- Lower, moving half of a toy car's front strut; it also carries the spring.
- Datum: the lower eye's centre, z up the strut, car standing free.
- The eye turns on a suspension arm's post, 5.4 mm across and 3.5 long between a shoulder and a screw's washer head. The post's axis is y.
- Upper half: nylon barrel 5.8 outside with a 3.6 mm bore, open at z 16.5 and at least 38 deep as measured from the datum. A 1.7 mm screw crosses it along y at z 30.6.
- The barrel comes down 4.45 mm. That screw must stop the travel at both ends.
- Spring: 7.4 outside, 6.3 inside, standing from z 7.2 to 27.2, pushing 1.7 to 3 N.
- Hard landing: 130 N on the stop.
- Grit and dust, no grease. 100,000 a year.

Running dry in nylon points to acetal, and moulding gives eye, spring seat and rod in one piece. The rod is 3.4 mm in the 3.6 bore and reaches z 33.2, so 16.7 mm of it is guided even when the strut is fully out. That is five diameters, enough to keep it from jamming.

A slot 1.9 wide takes the crossing screw and leaves it exactly 4.45 mm of travel. Above the slot 1.75 mm of rod remains, which holds the spring's 1.7 N and the hanging wheel. The landing comes on the lower end: 130 N over the 8.4 mm² neck above the eye is about 15 MPa, and on the screw's face 130 / (1.7 x 3.4) = 22 MPa.

The spring stands on an 8.2 mm flange, and a 5.8 mm shoulder centres its last coil. The eye is 3.2 wide with a 5.7 bore, loose enough to swing freely on the post. The mould opens along y, with its parting plane through the rod's axis, so the slot and the eye need no slides.

CAD program (CadQuery, mm):

```python
"""Front slider."""

import cadquery as cq

STOP_SCREW = 1.7
RUN = 0.2
EYE_D = 8
EYE_W = 3.2
EYE_BORE = 5.7
SEAT_D = 8.2
SEAT_Z = 7.2
SLIDER_D = 3.4
SLIDER_L = 33.2
STOP_Z = 30.6
FRONT_STROKE = 4.45


def strut_eye(z):
    return (
        cq.Workplane("ZY", origin=(0, 0, z))
        .polyline([
            (EYE_BORE / 2, -EYE_W / 2),
            (EYE_D / 2 - 0.05, -EYE_W / 2),
            (EYE_D / 2, 0),
            (EYE_D / 2 - 0.05, EYE_W / 2),
            (EYE_BORE / 2, EYE_W / 2),
            (EYE_BORE / 2 - 0.02, 0),
        ])
        .close()
        .revolve(360, (0, 0), (0, 1))
    )


def strut_slider(stroke):
    """From its eye along z. The slot's ends are the stops."""
    slider = (
        cq.Workplane("XZ")
        .polyline([
            (0, 3.1),
            (1.5, 3.1),
            (1.9, SEAT_Z - 1.4),
            (SEAT_D / 2, SEAT_Z - 1.2),
            (SEAT_D / 2, SEAT_Z - 0.03),
            (2.9, SEAT_Z),
            (2.9, SEAT_Z + 0.6),
            (SLIDER_D / 2, SEAT_Z + 1.4),
            (SLIDER_D / 2, SLIDER_L - 0.4),
            (SLIDER_D / 2 - 0.4, SLIDER_L),
            (0, SLIDER_L),
        ])
        .close()
        .revolve(360, (0, 0), (0, 1))
    )
    slot = (
        cq.Workplane("XZ")
        .center(0, STOP_Z - stroke / 2)
        .slot2D((stroke - RUN) + (STOP_SCREW + RUN), STOP_SCREW + RUN, 90)
        .extrude(3, both=True)
    )
    return slider.union(strut_eye(0)).cut(slot)


result = strut_slider(FRONT_STROKE)
```
